- Closes the top of a balloon-shaped chair back between two posts, and steadies the tips of a lyre-shaped panel.
- Datum: centre line of the back, at the level of the seat; heights run up its face.
- Posts: upright joint faces 171 mm to each side, from 511 to 551 mm up, 31 mm thick. Mortises are centred at 530 mm, and 2.5 mm in front of the back's face at the centre line; they are round-ended, 31 × 12 mm, 18 mm deep; their lower edge is level and the height narrows to 13 mm.
- The posts are hollow in front to a 900 mm radius. Along their outer edge run 5.5 mm beads, 8.5 mm apart, in a rebate 8 mm wide and 3 mm deep, which must continue. So must a scratched line 1.5 mm wide and 1 mm deep, centred 3.5 mm from their inner edge.
- Panel: two square-edged tenons 16 × 10 mm, 80 mm to each side, centred 12.5 mm behind the back's face at the centre line and reaching 593 mm up. They move sideways by 1.1 mm with the seasons.
- Load: 450 N rearward in the middle, with about 16 Nm of twist at each end.
- 120 a year, for heated rooms.

The crest is a walnut arch with its grain level, from post to post. At the joints the arch runs at about 45°, as far as level grain should go.

It is 28 mm high and about 30 mm thick at the crown. As a plain beam it sees 450 × 0.342 / 4 = 38 Nm, or roughly 10 MPa, so bending is no concern. Twist at the ends is: the tenon alone would be loaded beyond its shear strength, so the glued shoulder has to share the load. That joint needs a test.

The panel's mortises are 25 mm wide for 16 mm tenons, 4.5 mm of room on each side between the flats. They leave about 5 mm of wood above them at the outer corners. Their 3 mm corner radii stop a square-edged tenon after 1.5 to 2 mm, depending on its fit, and it may move 1.1 mm. With only 3.5 mm of room it would stop after 0.5 to 1 mm. The price is a slit: the panel's tips are about 24 mm wide where they meet the crest, so from below the mortises show by about 0.5 mm on each side, and by up to 1.6 mm on one side when the panel has moved.

The tenons are cut while the blank is square and easy to hold. Both faces are then routed, with a waste strip along the crown carrying the piece to the last. The bead row runs on from the posts, and a scratched line follows the inner edge.

CAD program (FreeCAD, mm):

```python
"""Crest rail."""

from math import cos, radians, sin, sqrt

import FreeCAD as App
import Part
from FreeCAD import Vector

PLAY, END_PLAY = 0.1, 0.2  # glue lines
CREST_TENON, CREST_TIP = (31, 12, 18), 13  # its top slopes with the hoop, down to this width
TIP_TENON, TIP_ROOM, CORNER = (16, 10, 25), 4.5, 3  # the lyre's tips float dry, with room to swell clear of the rounded corners; corners of recesses
HOLLOW = 900
HOOP_THICK = 35
HOOP_TAPER = 0.5
POST_X, JOINT_X = (145, 181), 171
HOOP_INNER = [90, (POST_X[0], 0), (POST_X[0], 140), (179, 326), (198, 433), (156, 527)]
HOOP_OUTER = [94, (POST_X[1], 0), (179, 176), (210, 340), (226, 428), (176, 547)]
PEARL, PEARL_INSET, REBATE, REBATE_DEPTH = 5.5, 3, 8, 3
HOOP_COUNT = 178
LINE, LINE_DEPTH, LINE_INSET = 1.5, 1, 3.5  # the line scratched along the plain edges
CREST_JOINT = Vector(JOINT_X, 530, 2.5)
TIP_JOINT = Vector(80, 568, -12.5)


def both(shape):
    return [shape, shape.mirror(Vector(0, 0, 0), Vector(1, 0, 0))]


def slot(center, width, thick):
    """A round-ended outline across X, its width along Y."""
    r = thick / 2
    half = width / 2 - r
    a = center + Vector(0, -half, -r)
    b = center + Vector(0, half, -r)
    c = center + Vector(0, half, r)
    d = center + Vector(0, -half, r)
    return Part.Wire([
        Part.LineSegment(a, b).toShape(),
        Part.Arc(b, center + Vector(0, half + r, 0), c).toShape(),
        Part.LineSegment(c, d).toShape(),
        Part.Arc(d, center + Vector(0, -half - r, 0), a).toShape(),
    ])


def crest_tenon():
    """It fills the tip of the post: level below, sloping above."""
    width, thick, length = CREST_TENON
    tip = CREST_JOINT + Vector(length, (CREST_TIP - width) / 2, 0)
    return Part.makeLoft(
        [slot(CREST_JOINT, width - PLAY, thick - PLAY), slot(tip, CREST_TIP - PLAY, thick - PLAY)],
        True,
        True,
    )


def tip_mortise():
    width, thick, length = TIP_TENON
    width += 2 * TIP_ROOM
    block = Part.makeBox(
        width, length + END_PLAY, thick, TIP_JOINT - Vector(width / 2, 0, thick / 2)
    )
    corners = [e for e in block.Edges if abs(e.tangentAt(e.FirstParameter).y) > 0.99]
    return block.makeFillet(CORNER, corners)


def tangent_arc(a, way, b):
    """An arc from a to b that sets out along the unit vector way."""
    length = (b - a).Length
    chord = (b - a).normalize()
    middle = a + (way + chord) * (length / (2 * (1 + way.dot(chord))))
    return Part.Arc(a, middle, b).toShape()


def arch(run, inset=0):
    """The edges of a run continued over the crown and down the left side, moved this far to its left."""
    heading, *points = run
    points = [Vector(x, y, 0) for x, y in points + [(-x, y) for x, y in reversed(points)]]
    way = Vector(cos(radians(heading)), sin(radians(heading)), 0)
    up = Vector(0, 0, 1)
    edges = []
    for start, end in zip(points, points[1:]):
        chord = (end - start).normalize()
        next_way = chord * (2 * way.dot(chord)) - way
        a, b = start + up.cross(way) * inset, end + up.cross(next_way) * inset
        straight = way.cross(chord).Length < 1e-4
        edges.append(Part.LineSegment(a, b).toShape() if straight else tangent_arc(a, way, b))
        way = next_way
    return edges


def balloon(run, inset=0):
    """All that lies within an arch."""
    line = arch(run, inset)
    first, last = line[0], line[-1]
    foot = Part.LineSegment(
        last.valueAt(last.LastParameter), first.valueAt(first.FirstParameter)
    ).toShape()
    outline = Part.Face(Part.Wire([*line, foot]))
    return outline.translated(Vector(0, 0, -50)).extrude(Vector(0, 0, 100))


def band(run, inset, half_width):
    return balloon(run, inset - half_width).cut(balloon(run, inset + half_width))


def sag(x):
    """Height of the hollow face of the back."""
    return HOLLOW - sqrt(HOLLOW**2 - x**2)


def hollow(depth):
    """All that lies in front of the back's face, or less than this depth behind it."""
    return Part.makeCylinder(HOLLOW + depth, 1000, Vector(0, -250, HOLLOW), Vector(0, 1, 0))


def spaced(edges, count):
    """The middles of this many equal lengths along a chain of edges."""
    step = sum(edge.Length for edge in edges) / count
    places = []
    along = step / 2
    for edge in edges:
        while along < edge.Length:
            places.append(edge.valueAt(edge.getParameterByLength(along)))
            along += step
        along -= edge.Length
    return places


def pearls(places):
    pearl = Part.makeSphere(PEARL / 2).rotated(Vector(0, 0, 0), Vector(0, 0, 1), 90)
    return [pearl.translated(Vector(p.x, p.y, sag(p.x) - REBATE_DEPTH)) for p in places]


HOOP_PEARLS = spaced(arch(HOOP_OUTER, PEARL_INSET), HOOP_COUNT)
CREST_PEARLS = [p for p in HOOP_PEARLS if abs(p.x) < JOINT_X]


def crest():
    """The balloon of the back between its upright joints: hollow in front, with a rebate for the pearls and a scratched line."""
    block = Part.makeBox(2 * JOINT_X, 150, 80, Vector(-JOINT_X, CREST_JOINT.y + 40 - 75, -40))
    back = hollow(HOOP_THICK).rotated(Vector(0, 0, 0), Vector(1, 0, 0), HOOP_TAPER)
    return (
        block.common(balloon(HOOP_OUTER))
        .cut(balloon(HOOP_INNER))
        .common(back)
        .cut(hollow(0))
        .cut(band(HOOP_OUTER, 0, REBATE).common(hollow(REBATE_DEPTH)))
        .cut(band(HOOP_INNER, -LINE_INSET, LINE / 2).common(hollow(LINE_DEPTH)))
    )


result = (
    crest()
    .fuse(both(crest_tenon()))
    .cut(both(tip_mortise()))
    .fuse(pearls(CREST_PEARLS))
)
Part.show(result)
```
